This member separates neighbouring tubes in a rack's guiding grid. There are twelve in a rack: 240,000 a year, so every operation on it counts.

Use the grid's centre as datum, with z = 0 at the mid-plane of its border ring. The member runs along y. It lies on the ring's long sides, 2.7 mm round wires centred at y = ±35.6, and must not stand out beyond their outer faces at ±36.95. On its way it passes under two 1.6 mm wires at y = ±2.45 whose centres are at z = 1.9. It is welded at all four crossings, each sinking 0.25 mm.

Tubes stand 37.5 mm apart, and each opening must be 30.2 to 31 mm clear when finished. Two of these members, one for each opening, share the strip between. That strip must drain.

A knock of 10 N may land between crossings. The grid sees water, bleach, -80 °C and steam at 121 °C.

The strip between two 31 mm bare openings is 6.5 mm wide. Two 1.6 mm wires leave 3.3 mm between them, or 2.9 mm under a 0.2 mm epoxy coat, so water runs out. The finished opening is 30.6 mm.

The wire must lie on the ring yet pass under two wires at the same level, so it dips 1.35 mm in the middle, on a radius of about 470 mm. Bending that in would cost 240,000 machine jobs a year. I cut it straight, and the welding jig springs it down with 12 N at most. S235 passes its yield on the way, so part of the bow stays.

The wire is 73.9 mm long and ends level with the ring's outer faces. Its crossings are at most 33.2 mm apart, so a 10 N knock at its worst place, a third of the way along, adds 10 x 33.2 x 4/27/0.40, about 123 MPa, at the nearer crossing, if the crossings hold still. The inner two give a little, which adds to this. On top of the stress left by the bow it may leave a small set, which needs a test. The ends are chamfered 0.3 mm to hold the coat.

The model, in FreeCAD:

```python
"""Cross divider. Along y, bowed as its welds hold it; the origin is in the middle of the dip."""

import math
import FreeCAD as App
import Part
from FreeCAD import Vector

HEAVY = 2.7  # 12 gauge: the border ring
LIGHT = 1.6  # 16 gauge: dividers
END_CHAMFER = 0.3  # deburred ends hold the coat
LIGHT_SETDOWN = 0.25  # dividers
OPENING = 31
PITCH = 37.5
ROW_Y = [-PITCH / 2, PITCH / 2]
FRAME_Y = ROW_Y[-1] + (OPENING + HEAVY) / 2
WIDTH = 2 * FRAME_Y + HEAVY
DIP = LIGHT - LIGHT_SETDOWN  # the cross dividers are cut straight; the welder springs them down under the two wires that cross them
BOW_R = (FRAME_Y**2 + DIP**2) / (2 * DIP)
BOW_ANGLE = math.degrees(WIDTH / BOW_R)

bow_centre = Vector(0, 0, BOW_R)
x_axis = Vector(1, 0, 0)

section = Part.Face(Part.Wire(Part.makeCircle(LIGHT / 2, Vector(0, 0, 0), Vector(0, 1, 0))))
section.rotate(bow_centre, x_axis, -BOW_ANGLE / 2)
divider = section.revolve(bow_centre, x_axis, BOW_ANGLE)

end_edges = [e for f in divider.Faces if isinstance(f.Surface, Part.Plane) for e in f.Edges]
divider = divider.makeChamfer(END_CHAMFER, end_edges)

result = divider
Part.show(result)
```
